A rod seal sits in an open seat in a cylinder's front cap, and something has to hold it there. At 10 bar the air pushes the seal forward with 170 N.

Take the mouth of the cap's M22x1 thread as datum. The thread runs 4.5 mm deep, followed by a 2 mm relief, to a shoulder at 6.5 mm. Beyond it the 19 mm seal seat begins with a lead-in 19.9 mm wide and 1.2 mm long. The seal's heel must rest 8 mm from the datum.

A 12 mm rod slides through the middle and must not be touched. A rubber scraper covers the front and needs a flat back wall at the datum. Dealers must be able to take the part out from the front with the rod in place. Some wash water may get past the scraper. The cap is stainless steel 316, and the cylinder works in a food packaging machine. We build 5,000 cylinders a year.

Holding the seal takes a threaded ring, turned in 316 because wash water may reach it. Thread, shoulder and pilot come from one chucking, so they run true to each other.

The ring is 6.5 mm long up to its shoulder and stops on the cap's. The seal therefore gets its set room however hard the ring is tightened. A pilot of 18.9 mm reaches 1.5 mm further, past the seat's lead-in, and gives the seal's heel a flat wall at 8 mm. The 170 N is small for an M22 thread.

The 13 mm bore leaves 0.5 mm a side round the rod. A slot 3 mm wide and 1.5 mm deep crosses the front face, for a blade at assembly or a tube with two tongues over the rod in service. The rest of the face stays flat for the scraper. Both parts are stainless, so the thread needs paste against galling, food-grade because wash water may reach it.

CAD program (OpenSCAD, mm):

```openscad
// Cap ring.

$fn = 96;

EDGE = 0.2;
CAP_D = 36;
ROD_SEAL_D = 19;
RING_THREAD = 22;
RING_CHAMFER = 0.6;
RING_L = 6.5;  // up to its shoulder
RING_BORE = 13;
RING_NOSE_D = ROD_SEAL_D - 0.1;  // its pilot in the rod seal's seat
RING_NOSE_L = 1.5;
RING_SLOT_W = 3;  // for a blade, or a tube with two tongues over the rod
RING_SLOT_DEEP = 1.5;

eps = 0.01;
end = RING_L + RING_NOSE_L;

// Half of the ring's section, with its chamfers
module half_section() {
    bore = RING_BORE / 2;
    thread = RING_THREAD / 2;
    nose = RING_NOSE_D / 2;
    polygon([
        [bore + EDGE, 0],
        [thread - RING_CHAMFER, 0],
        [thread, RING_CHAMFER],
        [thread, RING_L - RING_CHAMFER],
        [thread - RING_CHAMFER, RING_L],
        [nose, RING_L],
        [nose, end - EDGE],
        [nose - EDGE, end],
        [bore + EDGE, end],
        [bore, end - EDGE],
        [bore, EDGE]
    ]);
}

module ring() {
    difference() {
        rotate_extrude() half_section();
        // Driving slot
        translate([-CAP_D / 2, -RING_SLOT_W / 2, -eps])
            cube([CAP_D, RING_SLOT_W, RING_SLOT_DEEP + eps]);
    }
}

ring();
```
